One part holds the electronics behind a desk planter's window, placed from the pot's axis (y back) and the table. It stands on a tank lid at z 28.5, on screws at (±31.5, −41), and carries a display of 47.8×34.6×2.1 mm that leans back 24°, centred at x 2 with its back's lower edge at (y −46.4, z 48.6) and a flat tail that folds round from its right edge between z 56 and 68; a 24×8.4 mm light-sensor board in front of and below it, at the same lean, its back centred at (x 0, y −50, z 47.5) with four wires leaving it at x 4.2 to 9.6; and an upright 58×31 mm main board, its front at y −37, centred at z 47, with holes at (±9.5, z 35.5). Near z 73 the window's inside is at y −41.4 for x ±28 and the pot's well has radius 30.8; both may be knocked, a display lead and, on the lid at x 16, a tank lead must pass, and 50,000 are made a year.

A display and two boards at two angles would need several brackets, so one ABS moulding takes them all. It is black, to keep stray light from showing through the window.

An upright apron rises from the lid and bends into a plate that leans 24°, both 1.6 mm thick. The display is taped to the plate, stands on a 24 mm shelf and is placed by a rail at each side. The light board lies on the front of that shelf, which is hollow and open for its wires. The plate is cut away at the right for the display's tail, and a small notch at the bottom passes the tank's lead.

Two bosses and two ribs behind hold the main board. Feet 1.7 mm thick, with gussets, take the lid's screws.

Two stops end 0.5 mm behind the window and one 0.5 mm before the well, so a knock meets plastic before the display's glass. A slide in the mould forms the holes in the feet.

CAD program (build123d, mm):

```python
"""Carrier."""

import math
from build123d import *

SEAM_Z = 41.5
RIM_Z = 93.5
HALF_WIDTH = 50
FRONT = 56
HEAD = (
    (SEAM_Z, HALF_WIDTH, FRONT, 47.5, 3.2, 3.7),  # at the shell's seam; each row is z, half width, front, back, fullness in front and fullness behind
    (56, 49.7, 55.5, 47.2, 3.2, 3.7),
    (75, 47.5, 48, 47, 3.2, 3.7),
    (88, 43, 40.5, 41, 2.9, 3),
    (RIM_Z, 31.5, 31.5, 31.5, 2, 2),
)
PLAY = 0.15  # between the display and each rail
DRAFT = 0.6  # on ribs and bosses
LEAN = 24
FACE = Plane((0, 0, 0), x_dir=(1, 0, 0), z_dir=(0, -math.cos(math.radians(LEAN)), math.sin(math.radians(LEAN))))
WINDOW_SUNK = 0.2
WINDOW_T = 1.25
POT_BORE = 56
POT_RIM_H = 2
POT_WALL = 1.3
LEDGE_Z = RIM_Z - POT_RIM_H
WELL_R = POT_BORE / 2 + POT_WALL + 0.2
WELL_WALL = 1.5  # at the top; it thickens downward
SCREW_L = 8
PILOT_D = 1.8
CLEAR_D = 2.5
BOSS_D = 4.6
LEAD_IN = 0.3
TIP_ROOM = 0.7  # under a screw's tip
RIB_T = 1.2
TANK_TOP = 26.5
LID_T = 2
DECK_Z = TANK_TOP + LID_T
LID_FRONT_SCREWS = [(x, -41) for x in (-31.5, 31.5)]  # they hold the carrier too
LEVEL_COMB = (16, -40)  # on the lid; it holds the tank's lead
DISPLAY = (47.8, 34.6, 2.1)  # 2-inch IPS module, with its flat tail on the right-hand short edge
DISPLAY_X = 2  # the driver's ledge lies to the right
DISPLAY_LOW = 25.5
DISPLAY_Z = 62.1  # its back, on FACE
TAPE_T = 0.5
CARRIER_T = 1.6
CARRIER_W = 57.6
CARRIER_HIGH = 53  # on FACE
PLATE_Z = DISPLAY_Z - TAPE_T
APRON_Y = -45.8
SHELF = (24, 6)
CARRIER_FOOT = (25, 34.2, -37.5)  # its inner edge, outer edge and heel
CARRIER_FOOT_T = 1.7
GUSSET_H = 8.5
RAIL_L = (25, 6)  # the right one ends under the display's tail
BUMPER = (1.5, 4.5, 70.8)  # width, height and level of the stops that take a knock before the display's glass does
BUMPER_X = 27.6
BUMPER_GAP = 0.5
TAIL_NOTCH = (56, 68)  # heights between which the display's tail folds round the plate
WIRE_NOTCH = (3, 2)  # width and height; open below, for the tank's lead
BOARD_T = 1
MAIN = Plane((0, -37, 47), x_dir=(-1, 0, 0), z_dir=(0, 1, 0))
MAIN_HOLES = [(x, -11.5) for x in (-9.5, 9.5)]
MAIN_RESTS = [(x, 5) for x in (-24, 24)]
LIGHT = Plane(FACE.from_local_coords((0, 23.1, 65)), x_dir=FACE.x_dir, z_dir=FACE.z_dir)
LIGHT_WIRES = [(4.2 + 1.8 * k, -1.9) for k in range(4)]
UP = (Align.CENTER, Align.CENTER, Align.MIN)
DOWN = (Align.CENTER, Align.CENTER, Align.MAX)


def tan(degrees):
    return math.tan(math.radians(degrees))


def on_profile(rows, t):
    """The row at t, from 0 at the seam to 1 at the far end, on the Bezier curve that the rows control."""
    last = len(rows) - 1
    weights = [math.comb(last, k) * (1 - t) ** (last - k) * t**k for k in range(last + 1)]
    return [sum(w * size for w, size in zip(weights, column)) for column in zip(*rows)]


def under_skin(rows, column, t, inset):
    """Height and reach of the point that lies inset under the flank (1), front (2) or back (3) at t."""
    here, ahead = on_profile(rows, t), on_profile(rows, t + 1e-5)
    rise, run = ahead[0] - here[0], ahead[column] - here[column]
    step = inset / math.hypot(rise, run)
    return here[0] + step * run * math.copysign(1, rise), here[column] - step * abs(rise)


def t_at(rows, column, z, inset):
    low, high = -0.2, 1.15
    for _ in range(40):
        t = (low + high) / 2
        short = (under_skin(rows, column, t, inset)[0] - z) * (rows[-1][0] - rows[0][0]) < 0
        low, high = (t, high) if short else (low, t)
    return t


def sizes_at(rows, z, inset=0):
    """Half width, front, back and both fullnesses of the level section at z."""
    ts = [t_at(rows, column, z, inset) for column in (1, 2, 3)]
    reaches = [under_skin(rows, column, t, inset)[1] for column, t in zip((1, 2, 3), ts)]
    return (*reaches, *on_profile(rows, ts[0])[4:])


def taper(d, h, angle=DRAFT):
    """A round pin, d across at z = 0, that grows by its draft up to h (down, if h is negative)."""
    far = d / 2 + abs(h) * tan(angle)
    return Solid.make_cone(d / 2, far, abs(h), Plane((0, 0, 0), z_dir=(0, 0, h)))


def pilot(depth):
    """The cored hole for a thread-forming screw, with its lead-in, from z = 0 down."""
    with BuildPart() as hole:
        add(taper(PILOT_D, -depth, -DRAFT))
        Cone(PILOT_D / 2, PILOT_D / 2 + LEAD_IN, LEAD_IN, align=DOWN)
    return hole.part


def well_outside(z):
    return WELL_R + WELL_WALL - (LEDGE_Z - z) * tan(DRAFT)


def on_face(y, z):
    """A point of FACE's middle plane, as the planter's y and z."""
    point = FACE.from_local_coords((0, y, z))
    return point.Y, point.Z


SHELF_TOP = on_face(DISPLAY_LOW, DISPLAY_Z)[1]
APRON = Plane.XZ.offset(-APRON_Y)


def plate_y(z, back=0):
    """Where the carrier's leaning plate is at the height z; back goes into its thickness."""
    return z * tan(LEAN) - (PLATE_Z - back) / math.cos(math.radians(LEAN))


def knee_z(y, back=0):
    return (y - plate_y(0, back)) / tan(LEAN)


def window_y(x, z):
    """Where the window's inner face is."""
    half, front, _, full, _ = sizes_at(HEAD, z, WINDOW_SUNK + WINDOW_T)
    return -front * (1 - (x / half) ** full) ** (1 / full)


def shelf_core():
    """The hollow of the shelf, which opens at the right for the light board's wires."""
    with BuildPart() as hollow:
        with BuildSketch(APRON.offset(-CARRIER_T)):
            with Locations((0, SHELF_TOP - SHELF[1] / 2)):
                Rectangle(SHELF[0] - 2 * RIB_T, SHELF[1] - 2 * RIB_T)
        whole = extrude(amount=10, taper=DRAFT)
        split(bisect_by=LIGHT.offset(-RIB_T), keep=Keep.BOTTOM)
        opening = split(whole, bisect_by=Plane.YZ.offset(LIGHT_WIRES[0][0] - 1.2), keep=Keep.TOP, mode=Mode.PRIVATE)
        add(split(opening, bisect_by=LIGHT, keep=Keep.BOTTOM, mode=Mode.PRIVATE))
    return hollow.part


back, top = APRON_Y + CARRIER_T, on_face(CARRIER_HIGH, PLATE_Z)[1]
with BuildPart() as carrier:
    with BuildSketch(APRON.offset(-CARRIER_T / 2)):  # the display stands on this shelf, and the light board lies on its front
        with Locations((0, SHELF_TOP - SHELF[1] / 2)):
            Rectangle(*SHELF)
    extrude(amount=8, taper=DRAFT)
    split(bisect_by=LIGHT, keep=Keep.BOTTOM)
    with BuildSketch(Plane.YZ):
        Polygon((APRON_Y, DECK_Z), (back, DECK_Z), (back, knee_z(back, CARRIER_T)), (plate_y(top, CARRIER_T), top), (plate_y(top), top), (APRON_Y, knee_z(APRON_Y)), align=None)
    extrude(amount=CARRIER_W / 2, both=True)
    with BuildSketch(FACE.offset(PLATE_Z)):  # rails beside the display
        for side, length in zip((-1, 1), RAIL_L):
            with Locations((DISPLAY_X + side * (DISPLAY[0] / 2 + PLAY + RIB_T / 2), DISPLAY_LOW + 1)):
                Rectangle(RIB_T, length, align=(Align.CENTER, Align.MIN))
    extrude(amount=2, dir=(0, -1, 0), taper=2)
    wide, high, level = BUMPER
    crown = level + high / 2
    with BuildSketch(Plane.XZ.offset(-window_y(BUMPER_X + wide / 2, crown) - BUMPER_GAP)):  # two stops toward the window
        with GridLocations(2 * BUMPER_X, 0, 2, 1):
            with Locations((0, level)):
                Rectangle(wide, high)
    stops = extrude(amount=-8, taper=-DRAFT, mode=Mode.PRIVATE)
    add(split(stops, bisect_by=FACE.offset(PLATE_Z - CARRIER_T / 2), keep=Keep.TOP, mode=Mode.PRIVATE))
    with BuildSketch(Plane.XZ.offset(well_outside(crown) + BUMPER_GAP)):  # and one toward the well
        with Locations((0, level)):
            Rectangle(RIB_T, high)
    stop = extrude(amount=8, taper=-DRAFT, mode=Mode.PRIVATE)
    add(split(stop, bisect_by=FACE.offset(PLATE_Z - CARRIER_T / 2), keep=Keep.BOTTOM, mode=Mode.PRIVATE))
    add(shelf_core(), mode=Mode.SUBTRACT)
    with BuildSketch(APRON):
        with Locations((DISPLAY_X + DISPLAY[0] / 2, TAIL_NOTCH[0])):
            Rectangle(CARRIER_W, TAIL_NOTCH[1] - TAIL_NOTCH[0], align=(Align.MIN, Align.MIN))
        with Locations((LEVEL_COMB[0], DECK_Z)):
            RectangleRounded(WIRE_NOTCH[0], 2 * WIRE_NOTCH[1], 1)
    extrude(amount=-12, mode=Mode.SUBTRACT)
    with Locations(*[MAIN.location * Pos(x, y) for x, y in MAIN_HOLES]):
        add(taper(BOSS_D, back - MAIN.origin.Y))
        add(pilot(SCREW_L - BOARD_T + TIP_ROOM), mode=Mode.SUBTRACT)
    with BuildSketch(MAIN):  # the board's upper half rests on two ribs
        with Locations(*MAIN_RESTS):
            Rectangle(RIB_T, 3)
    ribs = extrude(amount=-8, taper=-DRAFT, mode=Mode.PRIVATE)
    add(split(ribs, bisect_by=FACE.offset(PLATE_Z - CARRIER_T / 2), keep=Keep.BOTTOM, mode=Mode.PRIVATE))
    inner, outer, end = CARRIER_FOOT
    with BuildSketch(Plane.XZ.offset(-back)):
        with GridLocations(inner + outer, 0, 2, 1):
            with Locations((0, DECK_Z)):
                Rectangle(outer - inner, 2 * (CARRIER_FOOT_T + (LID_FRONT_SCREWS[0][1] - back) * tan(DRAFT)))
    feet = extrude(amount=back - end, taper=DRAFT, mode=Mode.PRIVATE)
    add(split(feet, bisect_by=Plane.XY.offset(DECK_Z), keep=Keep.TOP, mode=Mode.PRIVATE))
    with BuildSketch(Plane.XZ.offset(-back)):  # a gusset on each foot
        with GridLocations(CARRIER_W - RIB_T, 0, 2, 1):
            with Locations((0, DECK_Z + 1)):
                Rectangle(RIB_T, GUSSET_H, align=(Align.CENTER, Align.MIN))
    gussets = extrude(amount=back - end + 0.5, taper=DRAFT, mode=Mode.PRIVATE)
    add(split(gussets, bisect_by=Plane((0, back, DECK_Z + GUSSET_H)).rotated((-45, 0, 0)), keep=Keep.BOTTOM, mode=Mode.PRIVATE))
    with Locations(*[(x, y, DECK_Z) for x, y in LID_FRONT_SCREWS]):
        Cylinder(CLEAR_D / 2, 2 * CARRIER_FOOT_T, align=UP, mode=Mode.SUBTRACT)

result = carrier.part
```
